Needles of different lengths are fitted to a bioprinter, and an adjustable stop must keep the descending arm from driving them into the glass. The stop works inside a sheet-metal tower, against the inner face of a 1.0 mm steel panel with a vertical slot 5.5 mm wide and 90 mm long. A lug on the arm, 10 mm wide and centred on the slot, comes straight down on it; the lug's end stays 2 mm clear of the panel. The motor and the arm's weight together press with up to 80 N. The user sets the height by hand from outside the tower, without tools and anywhere over 77 mm, and the stop must neither slip nor turn while it is being set. Fifty are made a year.

The panel is thin and the user stands outside, so the stop is a block inside that a thumb screw pulls against the sheet. It is milled from 6061 aluminium, which takes an M5 thread through its full 8 mm depth.

Grip comes from friction. About 600 N in the screw acts on both faces of the panel; at 0.2 friction that holds 2 × 0.2 × 600 = 240 N, three times the load.

The block is 16 mm wide, so the 10 mm lug lands fully on it, and the 8 mm depth gives the lug 6 mm of bearing. The load acts at most 8 mm from the panel, a moment of 0.64 N m. The block reaches 7 mm below the screw, so the clamp resists with 600 × 7 = 4.2 N m.

A key on the back, 5 mm wide, 6 mm long and 0.7 mm high, runs in the slot above the screw and stops the block turning. It is lower than the sheet is thick, so it never touches the washer outside.

CAD program (build123d, mm):

```python
"""Z stop. Its back on y = 0, against the panel; the arm's lug lands on its top, and its key keeps it from turning."""

from build123d import *

STOP_W = 16
STOP_T = 8
STOP_SPAN = (-7, 10)
STOP_THREAD = 5
STOP_KEY_L, STOP_KEY_H = 6, 0.7                                  # the key runs in the slot
CUT = Mode.SUBTRACT
WAYS = {"x": (1, 0, 0), "y": (0, 1, 0), "z": (0, 0, 1)}


def about(size, middle=0):
    return middle - size / 2, middle + size / 2


def prism(sketch, span, axis="z", mode=Mode.ADD):
    """Extrudes a sketch over a span of an axis; the sketch is drawn in the other two coordinates."""
    plane = {"x": Plane.YZ.offset(span[0]), "y": Plane.XZ.offset(-span[0]), "z": Plane.XY.offset(span[0])}[axis]
    extrude(plane * sketch, span[1] - span[0], dir=WAYS[axis], mode=mode)


def block(xs, ys, zs, mode=Mode.ADD, r=0, axis="z"):
    """A block between bounds; r rounds the edges that run along the axis."""
    spans = {"x": xs, "y": ys, "z": zs}
    span, (a, b) = spans.pop(axis), spans.values()
    with BuildSketch() as s:
        with Locations((sum(a) / 2, sum(b) / 2)):
            Rectangle(abs(a[1] - a[0]), abs(b[1] - b[0]))
        if r:
            fillet(s.vertices(), r)
    prism(s.sketch, span, axis, mode)


def outline(points, span, axis="z", mode=Mode.ADD, r=0):
    with BuildSketch() as s:
        Polygon(*points, align=None)
        if r:
            fillet(s.vertices(), r)
    prism(s.sketch, span, axis, mode)


def bosses(d, points, span, axis="z", mode=Mode.ADD):
    with BuildSketch() as s:
        with Locations(*points):
            Circle(d / 2)
    prism(s.sketch, span, axis, mode)


def holes(d, points, span, axis="z"):
    bosses(d, points, span, axis, CUT)


def stop_key_outline():
    w, top, c = STOP_THREAD / 2, STOP_SPAN[1], 1
    return [(c - w, top), (w - c, top), (w, top - c), (w, top - STOP_KEY_L), (-w, top - STOP_KEY_L), (-w, top - c)]


with BuildPart() as p:
    block(about(STOP_W), (-STOP_T, 0), STOP_SPAN)
    outline(stop_key_outline(), (0, STOP_KEY_H), "y")
    holes(STOP_THREAD, [(0, 0)], (-STOP_T, 0), "y")

result = p.part
```
